Guard for the roll joint between a robot's elbow and forearm. The reducer there has its own seal, but chips and coolant jets must be kept off it. Datum: the elbow's lower face, z downward on the roll axis.
- Elbow: eight M5 threads on Ø140, the first at 22.5°.
- Reducer flange: Ø110, to z 16. Its screw heads lie on Ø102 and reach z 20.
- Reducer output: Ø90, turning, from z 19 to 42.
- Forearm neck: Ø140, turning, from z 39 down. It has a dot at z 44 that lies at 0° when the joint is at zero. The guard must let a fitter read that zero.
- No load beyond knocks and its own weight.
- Removable with a straight key from below, before the forearm is fitted.
- 500 a year.

The guard has to step from the wide flange to the narrower output without touching what turns. A ring does that, and it is turned from 6061-T6 hollow bar.

Its bore is Ø110.1 to z 28, so it centres on the reducer's flange and clears the screw heads by 0.5 mm at the side and 8 mm below. From there to z 36 a lip closes in to Ø92. That leaves a gap 1 mm wide and 8 mm long round the output, which stops chips and breaks a jet. The end is 3 mm clear of the forearm's neck.

Outside, it tapers from Ø166 at the elbow to Ø146 at the neck. Eight pockets, 18 mm wide and open to the side, are milled down to a 7 mm foot. The M5 heads sit in them and a straight key reaches them from below. About 6 mm of wall stays between pocket and bore. A Ø2 dot at 0° and z 32, between two pockets, lines up with the dot on the neck. The eight screws would also let the ring go on in steps of 45° and show a false zero, so it must be fitted with its dot on the side away from the elbow's pivot.

The part in CadQuery (millimetres):

```python
"""J4 collar."""

import cadquery as cq

LEAD = 0.5
CLEAR = {5: 5.5}
DOT_D, DOT_DEPTH = 2, 1.5
J4_FLANGE, J4_CARRIER = 110, 90
TOP, LOW, LENGTH, PCD, SCREWS, LIP = 83, 71, 36, 140, 8, 7
RECESS_BACK, RECESS_HALF, RECESS_R = 61, 9, 8

bore = J4_FLANGE / 2 + 0.05
mouth = J4_CARRIER / 2 + 1

j4_collar_profile = [
    (bore + LEAD, 0),
    (TOP, 0),
    (TOP, 17),
    (LOW + 2, 29),
    (LOW + 2, LENGTH - 1),
    (LOW + 1, LENGTH),
    (mouth, LENGTH),
    (mouth, LENGTH - 8),
    (bore, LENGTH - 8),
    (bore, LEAD),
]

screw_holes = (
    cq.Workplane("XY")
    .polarArray(PCD / 2, 180 / SCREWS, 360, SCREWS)
    .circle(CLEAR[5] / 2)
    .extrude(LIP)
)

recesses = (
    cq.Workplane("XY", origin=(0, 0, LIP))
    .polarArray(RECESS_BACK + 20, 180 / SCREWS, 360, SCREWS)
    .rect(40, 2 * RECESS_HALF)
    .extrude(LENGTH - LIP)
    .edges("|Z")
    .fillet(RECESS_R)
)

zero_dot = (
    cq.Workplane("YZ", origin=(LOW + 3, 0, LENGTH - 4))
    .circle(DOT_D / 2)
    .extrude(-(DOT_DEPTH + 1))
)

collar = (
    cq.Workplane("XZ")
    .polyline(j4_collar_profile)
    .close()
    .revolve(360, (0, 0, 0), (0, 1, 0))
    .cut(screw_holes)
    .cut(recesses)
    .cut(zero_dot)
)

result = collar
```
